A needle-measuring spindle needs a cover in front, so that drips and wiping cloths stay off it. One per machine, 12 a year.

Take the spindle's axis and the deck as datum. The spindle stands on a table whose front edge is 64 mm ahead of the axis. In that edge are two M4 threads at x = ±70, 7 mm above the deck, and nothing else can hold the cover. The spindle's top is at 140 mm. A frame around it starts 32 mm ahead of the axis.

The robot brings syringes in over the cover, and its gripper comes down to 147.6 mm above the deck there, so keep it below 147 mm. It should close most of the gap toward the frame at the top. It must not touch the deck, and it comes off with two screws for cleaning. No load except a hand's push.

With two screws at the foot and no load, a folded sheet is enough. I use 1.5 mm stainless, laser-cut, bent once and passivated, because it is wiped and dripped on.

It is 170 mm wide, so the screws at ±70 have 15 mm of edge beside them. The face rises straight to 110 mm. From there a 40 mm flap leans back by 32°. That brings the top edge to 110 + 40 × cos 32° = 144 mm, above the spindle and below the robot's path. It also moves the edge 21 mm inward, to about 11 mm from the frame. The bend stiffens the long free edge too.

The lower edge stays 1 mm above the deck, so the cover hangs from its screws. The face runs down closed over its full 170 mm. An opening at the foot, 100 mm wide and up to 56 mm above the deck, would leave 42 mm open above the 14 mm table, right in front of the spindle's motor, and drips and cloths would get in. It would also leave only two strips 35 mm wide, in which a hand's push of 50 N at the top edge gives 50 × 130 / (70 × 1.5² / 6) = 248 N/mm², and stainless 304 yields at about 210; the closed face sees 102 N/mm². The screw holes are 4.5 mm and leave some room to set the cover straight.

CAD program (build123d, mm):

```python
"""Apron. The sloping cover in front of the needle spindle; lies on its face, y being the height above the deck. z = 0 is the outer face, 65.5 mm ahead of the spindle's axis, and z runs toward the spindle."""

import math
from build123d import *

TABLE_T = 14
HOOD_T = 1.5
CLEAR = {3: 3.4, 4: 4.5, 5: 5.5, 6: 6.6, 8: 9, 12: 13.5}
CUT = Mode.SUBTRACT
MIDDLE = ((0, 0),)
SIDE = Plane.YZ
sin, cos, tan = (lambda a: math.sin(math.radians(a))), (lambda a: math.cos(math.radians(a))), (lambda a: math.tan(math.radians(a)))


def grid(dx, dy, x=0, y=0):
    return [(x + i * dx / 2, y + j * dy / 2) for i in ((-1, 1) if dx else (0,)) for j in ((-1, 1) if dy else (0,))]


def outline(corners):
    """A flat face through corners (x, y) or (x, y, radius)."""
    points, runs = [Vector(*c[:2]) for c in corners], []
    for k, (corner, p) in enumerate(zip(corners, points)):
        r = corner[2] if len(corner) > 2 else 0
        a, b = (points[k - 1] - p).normalized(), (points[(k + 1) % len(points)] - p).normalized()
        half = a.get_angle(b) / 2
        runs.append([p + a * (r / tan(half)), p + (a + b).normalized() * (r / sin(half) - r), p + b * (r / tan(half))] if r else [p])
    edges = [Edge.make_three_point_arc(*run) for run in runs if len(run) > 1]
    edges += [Edge.make_line(a[-1], b[0]) for a, b in zip(runs, runs[1:] + runs[:1]) if (a[-1] - b[0]).length > 1e-6]
    return Face(Wire.combine(edges)[0])


def prism(corners, z0, z1, on=Plane.XY, mode=Mode.ADD):
    extrude(on.offset(z0) * outline(corners), z1 - z0, dir=on.z_dir, mode=mode)


def rod(d, z0, z1, spots=MIDDLE, on=Plane.XY, mode=Mode.ADD):
    with Locations(*[on.location * Pos(x, y, (z0 + z1) / 2) for x, y in spots]):
        Cylinder(d / 2, abs(z1 - z0), mode=mode)


def bore(d, z0, z1, spots=MIDDLE, on=Plane.XY):
    rod(d, z0, z1, spots, on, CUT)


APRON, APRON_BEND = (170, 110, 40), 32

(w, h, slope), t, a = APRON, HOOD_T, APRON_BEND
tip, knee = (h + slope * cos(a), slope * sin(a)), t * tan(a / 2)
with BuildPart() as part:
    prism([(1, 0), (h, 0, 2 * t), tip, (tip[0] - t * sin(a), tip[1] + t * cos(a)), (h - knee, t, t), (1, t)], -w / 2, w / 2, SIDE)
    bore(CLEAR[4], 0, t, grid(140, 0, 0, TABLE_T / 2))

result = part.part
```
